Heights are from the lower face of the toothing, z up.
- Output of a steering servo: 2.08 N m at stall, with a 208 N side pull at z = 15.65.
- Horn: 25-tooth spline, 5.9 mm, z = 13.25 to 18.05, with an M3 screw.
- Bearings: 6 mm bore, z = 7.7 to 11.2; 5 mm bore, z = -6.75 to -3.75. A rubber ring, 6 x 0.8 mm, seals above the upper one.
- Driver: 11 teeth, module 0.5, 20 degrees, shift +0.45, centres 10.75 mm, z = 0.05 to 4.9; reduction 32:11.
- Stops: two fixed blocks above z = 4.85, outside radius 6.7 mm, their faces 106.25 degrees either side of the side away from the driver. Travel ±95 degrees.
- Sensor shaft from below: 3 mm, slit, with flats 2.08 mm apart, ending at z = -2.55. No lost motion.
- Housing wall at radius 8.5 mm. Other gears pass 3.2 mm from the axis below the toothing and 3.5 mm above it.
- 20,000 a year.

Spline, teeth, stop and sensor socket all have to stay in line, so I make them as one metal injection moulding in 16MnCr5. It is tapped, case hardened, nickel plated and only then ground on both journals, as 0.005 mm of nickel a side would take up all their play in the bearings.

The wheel has 32 teeth on a 4.5 mm face and is 16.55 mm over the tips, about 0.2 mm inside the housing wall. A dish 2.6 mm deep cores it out for even shrinkage.

Travel is limited, so three teeth opposite the driver never mesh. I join them into a land that rises 2.8 mm above the wheel as the stop tab. It is 22.5 degrees wide, which with the blocks gives ±95 degrees, and it overlaps them by 2.45 mm in height.

The journals are ground 0.01 mm under the bearings' bores, and the spline passes through the upper one. A 6.6 mm shoulder below that bearing leaves 0.15 mm of end float. The socket starts round and ramps to flats 2 mm apart, so the slit shaft is sprung together by 0.08 mm and has no play.

The part in FreeCAD (millimetres):

```python
"""Output gear, z = 0 at the lower face of its toothing. The constants in _Z are heights above the floor the servo stands on, 26.55 lower."""

import FreeCAD as App
import Part
from FreeCAD import Vector
from math import acos, cos, degrees, pi, radians, sin, sqrt, tan


class Gear:
    def __init__(self, module, teeth, shift):
        self.module, self.teeth, self.shift = module, teeth, shift


class Bearing:
    def __init__(self, bore, outside, width, ring):
        self.bore, self.outside, self.width, self.ring = bore, outside, width, ring


TIP_Z = 44.6
INNER_DRAFT = 0.5
LEAD_IN = 0.3
PLAY = 0.05
DECK_TOP_Z, SPIGOT_DRAFT = 22.8, 5
PRESSURE_ANGLE = 20
PINION_LASH, WHEEL_LASH, FINE_WHEEL_LASH = 0.01, 0.03, 0.05  # taken off the teeth: 0.04 of backlash in the last two meshes, 0.06 in the fine ones
PINION_FILLET, WHEEL_FILLET = 0.3, 0.5  # radii at the roots, in modules
WHEEL_1 = Gear(0.3, 49, -0.45)
WHEEL_2 = Gear(0.3, 49, -0.45)
OUTPUT_WHEEL = Gear(0.5, 32, -0.45)
FACE_4 = 4.5
OUTPUT_WHEEL_Z = 26.55
UPPER_BEARING, UPPER_BEARING_Z = Bearing(6, 13, 3.5, 1), 34.25  # 618/6, the open and narrow 686, static rating 442 N
LOWER_BEARING = Bearing(5, 11, 3, 0.9)  # 618/5, the open and narrow 685, static rating 282 N
LOWER_BEARING_Z = DECK_TOP_Z - LOWER_BEARING.width
JOURNAL_PLAY, OUTPUT_FLOAT = 0.01, 0.15  # both journals are ground to g6 and slip into their bearings
SHANK_D, SHOULDER_D, SHOULDER_R = 5.9, 6.6, 0.5
DISH_4 = (7.2, 11.6, 2.6)  # the output wheel's recess
TAB_FROM_R, TAB_H, TAB_ANGLE = 6.6, 2.8, 2 * 360 / OUTPUT_WHEEL.teeth
SPLINE_TEETH, SPLINE_D, SPLINE_ROOT, SPLINE_L, SPLINE_CHAMFER = 25, 5.9, 5.3, 4.8, 0.4  # 25T servo spline
HORN_THREAD, HORN_THREAD_L, HORN_DRILL, HORN_DRILL_L, HORN_SINK = 3, 5.5, 2.5, 8, 3.4  # M3 horn screw
UPPER_JOURNAL_D, LOWER_JOURNAL_D = UPPER_BEARING.bore - JOURNAL_PLAY, LOWER_BEARING.bore - JOURNAL_PLAY
FOOT_Z = LOWER_BEARING_Z + 2 * PLAY
SOCKET_FLATS, SOCKET_FLATS_Z, SOCKET_RAMP, SOCKET_TOP_Z = 2, 22.3, 1, 29
POT_SHAFT = 3


def polar(r, angle):
    return Vector(r * cos(angle), r * sin(angle), 0)


def rims(part, z, d):
    """The round edges of diameter d at height z."""
    return [e for e in part.Edges if isinstance(e.Curve, Part.Circle)
            and abs(e.Curve.Radius - d / 2) < 1e-3 and abs(e.Curve.Center.z - z) < 1e-3]


def seat(d, depth):
    """The room of a seat that rises from z = 0, with a 30 degree lead-in."""
    room = Part.makeCylinder(d / 2, depth)
    return room.fuse(Part.makeCone(d / 2 + LEAD_IN * tan(radians(30)), d / 2, LEAD_IN)).removeSplitter()


def dish(inner, outer, depth):
    """The ring-shaped recess that cores out a moulded wheel from z = 0."""
    draft = depth * tan(radians(SPIGOT_DRAFT))
    room = Part.makeCone(outer / 2, outer / 2 - draft, depth)
    room = room.cut(Part.makeCone(inner / 2, inner / 2 + draft, depth))
    return room.makeFillet(SHOULDER_R, [e for e in room.Edges if e.CenterOfMass.z > depth - 1e-3])


def tip_d(gear):
    return gear.module * (gear.teeth + 2 + 2 * gear.shift)


def root_d(gear):
    return gear.module * (gear.teeth - 2.5 + 2 * gear.shift)


def lash(gear):
    if gear in (WHEEL_1, WHEEL_2):
        return FINE_WHEEL_LASH
    return PINION_LASH if gear.shift > 0 else WHEEL_LASH


def half_tooth(gear, r):
    """Half the angle that a tooth takes at radius r; below the base circle the flank is radial."""
    pressure = radians(PRESSURE_ANGLE)
    roll = acos(min(1, gear.module * gear.teeth / 2 * cos(pressure) / r))
    return (pi / 2 + 2 * gear.shift * tan(pressure) - lash(gear) / gear.module) / gear.teeth + tan(pressure) - pressure - tan(roll) + roll


def root_fillet(gear):
    """The fillet between flank and root circle: its radius, and the radius of the gear at which it leaves the flank."""
    radius = gear.module * (PINION_FILLET if gear.shift > 0 else WHEEL_FILLET)
    centre, base = root_d(gear) / 2 + radius, gear.module * gear.teeth / 2 * cos(radians(PRESSURE_ANGLE))
    unwound = sqrt(max(centre ** 2 - base ** 2, radius ** 2)) - radius
    return radius, sqrt(centre ** 2 - radius ** 2 - 2 * radius * unwound)


def arc(start, middle, end):
    return Part.Arc(start, middle, end).toShape()


def radius_arc(start, end, radius):
    """The short arc from start to end that bulges to the left."""
    chord = end - start
    sagitta = radius - sqrt(radius ** 2 - (chord.Length / 2) ** 2)
    left = Vector(-chord.y, chord.x, 0) * (sagitta / chord.Length)
    return arc(start, (start + end) * 0.5 + left, end)


def spline(points):
    curve = Part.BSplineCurve()
    curve.interpolate(points)
    return curve.toShape()


def gear_face(gear):
    """Involute teeth, the first on +x; each flank runs into the root circle on a tangent fillet."""
    tip, root, pitch = tip_d(gear) / 2, root_d(gear) / 2, 2 * pi / gear.teeth
    radius, foot = root_fillet(gear)
    radii = [foot + (tip - foot) * (k / 6) ** 2 for k in range(7)]
    at_foot, at_tip = half_tooth(gear, foot), half_tooth(gear, tip)
    at_root = at_foot + acos((foot ** 2 + (root + radius) ** 2 - radius ** 2) / (2 * foot * (root + radius)))
    edges = []
    for middle in (k * pitch for k in range(gear.teeth)):
        edges += [
            radius_arc(polar(root, middle - at_root), polar(foot, middle - at_foot), radius),
            spline([polar(r, middle - half_tooth(gear, r)) for r in radii]),
            arc(polar(tip, middle - at_tip), polar(tip, middle), polar(tip, middle + at_tip)),
            spline([polar(r, middle + half_tooth(gear, r)) for r in radii[::-1]]),
            radius_arc(polar(foot, middle + at_foot), polar(root, middle + at_root), radius),
            arc(polar(root, middle + at_root), polar(root, middle + pitch / 2), polar(root, middle + pitch - at_root)),
        ]
    return Part.Face(Part.Wire(edges))


def socket():
    """The room for the potentiometer's shaft, from z = 0 at the output's foot: round at the mouth, then a ramp to two flats"""
    depth, flats_z, radius = SOCKET_TOP_Z - FOOT_Z, SOCKET_FLATS_Z - FOOT_Z, POT_SHAFT / 2 + PLAY
    section = ((SOCKET_FLATS / 2, depth), (SOCKET_FLATS / 2, flats_z), (radius + PLAY, flats_z - SOCKET_RAMP), (radius + PLAY, depth))
    points = [Vector(x, -radius, z) for x, z in section]
    flat = Part.Face(Part.makePolygon(points + points[:1])).extrude(Vector(0, 2 * radius, 0))
    return seat(2 * radius, depth).cut(flat).cut(flat.mirror(Vector(0, 0, 0), Vector(1, 0, 0)))


def output_blank(stock=0):
    """The output gear as moulded, z = 0 under its wheel; stock is left on both journals for grinding."""
    foot, shank_end, tip = FOOT_Z - OUTPUT_WHEEL_Z, DECK_TOP_Z - OUTPUT_WHEEL_Z, TIP_Z - OUTPUT_WHEEL_Z
    pitch = 2 * pi / SPLINE_TEETH
    tooth = ((SPLINE_ROOT, -0.42), (SPLINE_D, -0.12), (SPLINE_D, 0.12), (SPLINE_ROOT, 0.42))  # diameter, share of the pitch
    spline_foot = Vector(0, 0, tip - SPLINE_L)

    # spline, with its chamfer
    points = [polar(d / 2, (k + share) * pitch) + spline_foot for k in range(SPLINE_TEETH) for d, share in tooth]
    gear = Part.Face(Part.makePolygon(points + points[:1])).extrude(Vector(0, 0, SPLINE_L))
    chamfered_r = SPLINE_D / 2 - SPLINE_CHAMFER
    gear = gear.common(Part.makeCone(chamfered_r + SPLINE_L, chamfered_r, SPLINE_L, spline_foot))

    # upper journal: the spline's grooves run out on a cone, which leads the bearing and the seal on
    journal = UPPER_JOURNAL_D / 2 + stock
    upper_journal = Part.makeCylinder(journal, tip - SPLINE_L)
    run_out = Part.makeCone(journal, SPLINE_ROOT / 2 - PLAY, SPLINE_CHAMFER, spline_foot)

    # wheel; three teeth that never mesh are joined to a land, which carries the stop tab
    wheel = gear_face(OUTPUT_WHEEL).extrude(Vector(0, 0, FACE_4))
    tab = Part.makeCylinder(tip_d(OUTPUT_WHEEL) / 2, FACE_4 + TAB_H, Vector(0, 0, 0), Vector(0, 0, 1), TAB_ANGLE)
    tab = tab.cut(Part.makeCylinder(TAB_FROM_R, FACE_4 + TAB_H))
    tab = tab.rotated(Vector(0, 0, 0), Vector(0, 0, 1), degrees(pi) - TAB_ANGLE / 2)
    gear = gear.fuse(upper_journal).fuse(run_out).fuse(wheel).fuse(tab).removeSplitter()
    gear = gear.cut(dish(*DISH_4))

    # shoulder, shank and lower journal
    draft = tan(radians(INNER_DRAFT))
    shoulder_l = UPPER_BEARING_Z - OUTPUT_FLOAT - OUTPUT_WHEEL_Z - FACE_4
    shoulder = Part.makeCone(SHOULDER_D / 2, SHOULDER_D / 2 - shoulder_l * draft, shoulder_l, Vector(0, 0, FACE_4))
    shank = Part.makeCone(SHANK_D / 2 + shank_end * draft, SHANK_D / 2, -shank_end, Vector(0, 0, shank_end))
    gear = gear.fuse(shoulder).fuse(shank).removeSplitter()
    gear = gear.makeFillet(SHOULDER_R, rims(gear, FACE_4, SHOULDER_D) + rims(gear, 0, SHANK_D))
    lower_journal = Part.makeCylinder(LOWER_JOURNAL_D / 2 + stock, -foot, Vector(0, 0, foot))
    lower_journal = lower_journal.makeChamfer(LEAD_IN + stock, rims(lower_journal, foot, LOWER_JOURNAL_D + 2 * stock))
    gear = gear.fuse(lower_journal)
    return gear.cut(socket().translated(Vector(0, 0, foot)))


tip = TIP_Z - OUTPUT_WHEEL_Z
sink = (HORN_SINK - HORN_THREAD) / 2
gear = output_blank()
gear = gear.cut(Part.makeCylinder(HORN_THREAD / 2, HORN_THREAD_L, Vector(0, 0, tip - HORN_THREAD_L)))
gear = gear.cut(Part.makeCone(HORN_THREAD / 2, HORN_SINK / 2, sink, Vector(0, 0, tip - sink)))
gear = gear.cut(Part.makeCylinder(HORN_DRILL / 2, HORN_DRILL_L, Vector(0, 0, tip - HORN_DRILL_L)))

result = gear
Part.show(result)
```
